On each side of an outdoor docking station a cover swings on two hinges, and the sill leads their pull into the frame. It lies on the side panel, 2 mm thick, which is backed by the floor tray's 3 mm upturned edge. Heights are from the ground, y from the middle of the side.

The tray has M5 nuts at z 78, y -161, -100, -40, 80 and 160, and for the hinges at z 85, y ±206 and ±238. Each hinge foot is 54 mm wide, and its pin lies at z 103; the drive pulls there with up to 690 N, square to the panel. The panel starts at z 61, a service lid on it at z 120, and the end mouldings at y ±259. The sill sees rain and sun. 6,000 a year.

The pull acts 18 mm above the hinge screws, so each hinge tips its seat with 690 x 0.018 = 12.4 N m. Suppose the sill took that alone, over the 54 mm of one hinge foot less its two holes: at 4 mm thickness it would see about 108 MPa, which 5052-H32 carries. In fact panel and tray help.

The same 4 mm hold the heads of the five countersunk M5 screws, which sink 2.95 mm and leave about 1 mm of straight hole.

It is a plain strip, laser-cut and powder-coated, 516 mm long and 55 mm high. That fills the side between the end mouldings with 1 mm to spare at each end, and stops 4 mm below the service lid. The laser leaves its cut edges sharp, where a hand would meet them and powder would cover thinly, so they are broken by 0.3 mm all round before coating. The model leaves this break out; a note in the program asks for it. The hinge screws pass through 5.5 mm holes into the tray's nuts, so they clamp hinge, sill, panel and tray in one stack.

CAD program (build123d, mm):

```python
"""Sill."""

import math
from build123d import *

X = Vector(1, 0, 0)
Z = Vector(0, 0, 1)
BOTH = (1, -1)
CUT = Mode.SUBTRACT
CLEAR = {3: 3.4, 4: 4.5, 5: 5.5, 8: 9}  # clearance holes, ISO 273
FOOT_H = 58
TRAY_T = 3
TRAY_X = 270
FLOOR = FOOT_H + TRAY_T
SHEET = 2  # the side panel's thickness
SIDE_X = TRAY_X + SHEET
SILL_T, SILL_Y, SILL_TOP, SILL_SCREW_Z = 4, 258, 116, 78
SILL_SCREW_Y = (-161, -100, -40, 80, 160)
BODY_X = SIDE_X + SILL_T
HINGE_X = 287.5
HINGE_Y = 222
HINGE_Z = 103
FORK_SCREW_Y = 16
FORK_SCREW_Z = -18


def tan(degrees):
    return math.tan(math.radians(degrees))


def rect(x0, y0, x1, y1, r=0):
    return [(x0, y0, r), (x1, y0, r), (x1, y1, r), (x0, y1, r)]


def outline(corners, inset=0.0):
    """A face in XY through corners (x, y) or (x, y, radius), set in by inset."""
    turning = sum(a[0] * b[1] - a[1] * b[0] for a, b in zip(corners, [*corners[1:], corners[0]]))
    corners = corners if turning > 0 else corners[::-1]
    points, arcs = [Vector(c[0], c[1]) for c in corners], []
    for k, corner in enumerate(corners):
        into, out = (points[k] - points[k - 1]).normalized(), (points[(k + 1) % len(points)] - points[k]).normalized()
        side = math.copysign(1, into.cross(out).Z)
        inward, half = Z.cross(into + out).normalized(), math.acos(max(-1, min(1, into.dot(out)))) / 2
        tip = points[k] + inward * (inset / math.cos(half))
        r = max(corner[2] - side * inset, 0.3) if len(corner) > 2 and corner[2] else 0
        arcs.append((tip - into * r * math.tan(half), tip + inward * side * r * (1 / math.cos(half) - 1), tip + out * r * math.tan(half)))
    edges = []
    for k, (start, middle, end) in enumerate(arcs):
        if (start - arcs[k - 1][2]).length > 1e-6:
            edges.append(Edge.make_line(arcs[k - 1][2], start))
        if (end - start).length > 1e-6:
            edges.append(Edge.make_three_point_arc(start, middle, end))
    return Face(Wire(edges))


def at_x(x):
    """Sketch plane (y, z); its normal is +x."""
    return Plane.YZ.offset(x)


def prism(corners, plane, depth, draft=0.0, inset=0.0, mode=Mode.ADD):
    """Extrudes an outline from the plane; with draft it narrows as it goes."""
    if draft < 0:
        return prism(corners, plane.offset(depth), -depth, -draft, inset + abs(depth) * tan(draft), mode)
    face = plane * outline(corners, inset)
    return extrude(face if depth > 0 else -face, abs(depth), taper=draft, mode=mode)


def site(point, way):
    """A place whose z looks along way: a screw's head stands that way."""
    return Location(Plane(Vector(point), z_dir=Vector(way)))


def sunk(sites, depth):
    return [s * Pos(0, 0, -depth) for s in sites]


def rounds(sites, d, length, draft=0.0, mode=Mode.ADD):
    """Round features along each site's z (against it, if length is negative), narrowing by draft."""
    tip = d / 2 - abs(length) * tan(draft)
    plane = Plane(origin=(0, 0, 0), z_dir=Z * math.copysign(1, length))
    solid = Solid.make_cone(d / 2, tip, abs(length), plane) if draft else Solid.make_cylinder(d / 2, abs(length), plane)
    add([s * solid for s in sites], mode=mode)


def holes(sites, d, depth, draft=0.0):
    rounds(sites, d, -depth, draft, CUT)


def countersinks(sites, size):
    """ISO 10642 heads."""
    holes(sites, 2.24 * size, (2.24 * size - CLEAR[size]) / 2 + 0.1, 45)


HERE = Location()
SIDES = [HERE, Rot(0, 0, 180)]


def twice(places):
    return [side * place for side in SIDES for place in places]


SILL_SCREWS = twice([site((BODY_X, y, SILL_SCREW_Z), X) for y in SILL_SCREW_Y])
HINGES = twice([Pos(HINGE_X, s * HINGE_Y, HINGE_Z) for s in BOTH])
FORK_BACK = BODY_X - HINGE_X
FORK_T = 7
FORK_HOLES = [site((FORK_BACK + FORK_T, s * FORK_SCREW_Y, FORK_SCREW_Z), X) for s in BOTH]
FORK_SCREWS = [hinge * hole for hinge in HINGES for hole in FORK_HOLES]

# The cut edges are broken by 0.3 all round before coating; it isn't drawn
with BuildPart() as sill:
    prism(rect(-SILL_Y, FLOOR, SILL_Y, SILL_TOP, 2), at_x(SIDE_X), SILL_T)
    holes(SILL_SCREWS + sunk(FORK_SCREWS, FORK_T), CLEAR[5], SILL_T)
    countersinks(SILL_SCREWS, 5)

result = sill.part
```
